An upright wall of an outdoor robot's hull, outer face 183 mm left of centre. In mm: x from centre, y rearward from 195 behind the front axle, z from the ground.

- Deck, top at z 206: M5 screws go down through it at x 172, y -250, -140, -40, 60, 160.
- Front sheet, 2 thick, leaning forward 20° through y -303, z 252. Six rivets to an inside corner angle, 12 behind its face, pitch 38.5, starting 1 above that point.
- Side box outside: rivets at z 371.5, y -230, -90, 50, 190; on its rear wall (y 275) at x 193.5, z 385, 470. Leads pass into it, over rubber edge trim pushed onto the sheet.
- Rear cover laps inside, y 253 to 273: rivets at y 263, z 240, 400, 470.
- Lid frame, underside z 494.5, falling 15° ahead of y -203: M5 screws at x 192.5, y -150 to 250, every 100.
- Load 370 N downward; rain. Two a year.

Most neighbours meet this wall at its edges, where flanges can take them, so it is one folded sheet: 2 mm 5052, laser-cut with its holes and then bent.

The foot turns inward onto the deck, which keeps its five screws inside the hull. The top flange turns outward over the side box and holds clinch nuts for the lid. A third flange at the rear, also outward, takes the box's rear wall. Each has a 17 mm flat, enough for a row of rivets or nuts.

A straight bend cannot follow the change of slope, so the top flange stops at y -198 with a small relief, and the sloping edge in front stays plain.

Two windows of 190 x 83 mm let leads into the box, with a 35 mm post between them. Near their top, where the slope cuts the wall short, about 180 mm of wall is left; 370 N on 2 mm sheet gives 1.0 MPa. The weak spot is the strip over each window, 16.5 mm deep with its flange. All 370 N in the middle of its 190 mm span would be 370 x 190 / 4 = 17,600 N mm on a section modulus of about 130 mm³, or 135 MPa; 5052-H32 yields at 160 MPa or more, so it holds, but the windows can't grow upward. Powder coat protects it, and sealant, not drawn, beds its laps and its foot against the rain.

The part in CadQuery (millimetres):

```python
"""Left hull side."""

import math
import cadquery as cq

HULL_HALF = 183
BASE_FRONT = -283
DECK_Z = 198
DECK_T = 8
SIDE_X = 172
DECK_TOP = DECK_Z + DECK_T
EDGE_SCREW_Y = (-250, -140, -40, 60, 160, 300)
SHEET = 2
BEND_R = 2
LIP = 17
BEND = SHEET + BEND_R
LEAN = 20
LEAN_FOOT = (-303, 252)
RIVET_BACK = 12
RIVET_FIRST = 1
RIVET_PITCH = 38.5
RIVET_COUNT = 6
BOX_Z = 359
BOX_REAR = 275
HULL_REAR = BOX_REAR - BEND_R
SEAM_RIVET_Y = (-230, -90, 50, 190)
LAP = 20
LAP_RIVET_Z = (240, 400, 470)
TAB_RIVET_Z = (385, 470)
HULL_WINDOWS = ((-180, 10), (45, 235))
HULL_WINDOW_Z = (395, 478)
HULL_WINDOW_R = 10
LID_Z = 500
KINK_Y = -204
SLOPE = 15
GASKET_GAP = 2  # the lid seats on spacers that lie in its gasket
FRAME_T = 1.5  # the rim frame is bonded onto all the walls, and gives the lid one unbroken seat
RIM_DEPTH = SHEET + GASKET_GAP + FRAME_T
RIM_Z = LID_Z - RIM_DEPTH
TAB_SPAN = (BOX_Z + 2 * BEND, RIM_Z - 2 * BEND)  # height of the rear flange, which takes the side box's rear wall
LID_SCREW_IN = 7.5
RIM_SPAN = (-198, 268)
LID_SCREW_Y = (-150, -50, 50, 150, 250)
CLEAR = {3: 3.4, 4: 4.5, 5: 5.5, 6: 6.6, 8: 9}
RIVET_HOLE = 4.2
CLINCH_HOLE = 6.4


def sin(degrees):
    return math.sin(math.radians(degrees))


def cos(degrees):
    return math.cos(math.radians(degrees))


def tan(degrees):
    return math.tan(math.radians(degrees))


def wall_outline():
    """The flat wall as (y, z) points, with a relief at the front end of the rim flange."""
    foot, root, relief = DECK_TOP + BEND, RIM_Z - BEND, RIM_SPAN[0] - 3
    foot_y = LEAN_FOOT[0] + SHEET / cos(LEAN) - (foot - LEAN_FOOT[1]) * tan(LEAN)
    kink_y = KINK_Y + RIM_DEPTH * tan(SLOPE / 2)
    # the leaning front edge runs up until it meets the slope under the lid
    slope_z = RIM_Z + (foot_y - kink_y) * tan(SLOPE)
    rise = (slope_z - foot) / (1 + tan(SLOPE) * tan(LEAN))
    return [
        (foot_y, foot),
        (HULL_REAR, foot),
        (HULL_REAR, root),
        (RIM_SPAN[0], root),
        (RIM_SPAN[0], root - 2),
        (relief, root - 2),
        (relief, RIM_Z),
        (kink_y, RIM_Z),
        (foot_y - rise * tan(LEAN), foot + rise),
    ]


def flange(plane, axis, way, out, length):
    """A bend about axis and its flat leg, which runs way (+1 or -1) in x, on the out side in y."""
    x, y = axis
    inner, outer = BEND_R * sin(45), BEND * sin(45)
    return (
        plane.moveTo(x - way * BEND_R, y)
        .threePointArc((x - way * inner, y + out * inner), (x, y + out * BEND_R))
        .lineTo(x + way * LIP, y + out * BEND_R)
        .lineTo(x + way * LIP, y + out * BEND)
        .lineTo(x, y + out * BEND)
        .threePointArc((x - way * outer, y + out * outer), (x - way * BEND, y))
        .close()
        .extrude(length)
    )


def holes(plane, points, d):
    return plane.pushPoints(points).circle(d / 2).extrude(SHEET)


def make_left_hull_side():
    side = cq.Workplane("YZ", origin=(HULL_HALF - SHEET, 0, 0))
    part = side.polyline(wall_outline()).close().extrude(SHEET)

    # deck flange, inward
    deck_span = (BASE_FRONT + 1, HULL_REAR - LAP - 2)
    part = part.union(flange(
        cq.Workplane("XZ", origin=(0, deck_span[1], 0)),
        (HULL_HALF - BEND, DECK_TOP + BEND), -1, -1, deck_span[1] - deck_span[0],
    ))
    # rim flange, outward
    part = part.union(flange(
        cq.Workplane("XZ", origin=(0, RIM_SPAN[1], 0)),
        (HULL_HALF + BEND_R, RIM_Z - BEND), 1, 1, RIM_SPAN[1] - RIM_SPAN[0],
    ))
    # rear flange, outward
    part = part.union(flange(
        cq.Workplane("XY", origin=(0, 0, TAB_SPAN[0])),
        (HULL_HALF + BEND_R, HULL_REAR), 1, 1, TAB_SPAN[1] - TAB_SPAN[0],
    ))

    z0, z1 = HULL_WINDOW_Z
    for y0, y1 in HULL_WINDOWS:
        window = (
            cq.Workplane("YZ", origin=(HULL_HALF - SHEET, (y0 + y1) / 2, (z0 + z1) / 2))
            .rect(y1 - y0, z1 - z0)
            .extrude(SHEET)
            .edges("|X")
            .fillet(HULL_WINDOW_R)
        )
        part = part.cut(window)

    rivet_row = [RIVET_FIRST + k * RIVET_PITCH for k in range(RIVET_COUNT)]
    corner_rivets = [
        (LEAN_FOOT[0] - up * sin(LEAN) + RIVET_BACK * cos(LEAN),
         LEAN_FOOT[1] + up * cos(LEAN) + RIVET_BACK * sin(LEAN))
        for up in rivet_row
    ]
    seam_rivets = [(y, BOX_Z + BEND + LIP / 2) for y in SEAM_RIVET_Y]
    lap_rivets = [(HULL_REAR - LAP / 2, z) for z in LAP_RIVET_Z]
    tab_rivets = [(HULL_HALF + BEND_R + LIP / 2, z) for z in TAB_RIVET_Z]
    hull_screws = [(SIDE_X, y) for y in EDGE_SCREW_Y[:-1]]
    hull_nuts = [(HULL_HALF + BEND_R + LID_SCREW_IN, y) for y in LID_SCREW_Y]

    side = cq.Workplane("YZ", origin=(HULL_HALF - SHEET, 0, 0))
    tab = cq.Workplane("XZ", origin=(0, BOX_REAR + SHEET, 0))
    deck = cq.Workplane("XY", origin=(0, 0, DECK_TOP))
    rim = cq.Workplane("XY", origin=(0, 0, RIM_Z - SHEET))
    return (
        part.cut(holes(side, corner_rivets + seam_rivets + lap_rivets, RIVET_HOLE))
        .cut(holes(tab, tab_rivets, RIVET_HOLE))
        .cut(holes(deck, hull_screws, CLEAR[5]))
        .cut(holes(rim, hull_nuts, CLINCH_HOLE))
    )


result = make_left_hull_side()
```
